Two 3 m sections of a machine bed meet end to end at upright steel flanges with a nominal gap of 2 mm. This piece fills the gap around one M12 screw, so that the fitter can set the distance between the sections until the rail's 80 mm hole pitch runs on across the joint. Measured from the screw's axis, the flange's outer edge is 68 mm outward, its window starts 20 mm inward, and its nearest upper or lower edge is 25 mm away. The bed's 40 mm wide tube stands behind the flange from 22 to 62 mm outward. The piece goes in from the outer side with the screw already loosely in place, and must come out again for a change of thickness. Each machine has eight such screws; 160 pieces a year.

The fitter must change the thickness without taking the screw out, so the piece is a fork: a 14 mm slot, open at the inner end, slides round the M12 screw.

It is 82 mm long and 40 mm wide. The outer end finishes flush with the flange, 68 mm from the screw, where it can be reached but not gripped. That length also puts metal behind the whole width of the bed tube, so the load passes straight from tube to tube and doesn't bend the flange. The inner end stops 14 mm past the screw, 6 mm short of the window. To take the piece out, the fitter loosens the screws and pushes this end outward from the window with a strip of 1 mm sheet, until the outer end stands out far enough to grip. The 40 mm width stays 5 mm inside the flange's nearest edge.

Laser-cut DC01 sheet suits a flat piece that is needed in several thicknesses. The nominal one is 2 mm, and the fitter keeps others in steps of 0.1 mm. The corners are rounded to 2 mm.

The part in build123d (millimetres):

```python
"""Joint shim."""

from build123d import *

JOINT_GAP, JOINT_SHIM = 2, (82, 40, 14)  # shims at the four screws set the hole pitch across the joint


def outline(points, radius=0):
    with BuildSketch() as shape:
        with BuildLine():
            Polyline(*points, close=True)
        make_face()
        if radius:
            fillet(shape.vertices(), radius)
    face = shape.sketch.face()
    return Sketch([face if face.normal_at().Z > 0 else -face])


def span(x0, x1, y0, y1, radius=0):
    return outline([(x0, y0), (x1, y0), (x1, y1), (x0, y1)], radius)


size = JOINT_SHIM
t = JOINT_GAP

length, w, slot = size
with BuildPart() as shim:
    extrude(span(-slot, length - slot, -w / 2, w / 2, 2), amount=t)
    with BuildSketch():
        SlotCenterPoint((-slot, 0), (0, 0), slot)
    extrude(amount=t, mode=Mode.SUBTRACT)

result = shim.part
```
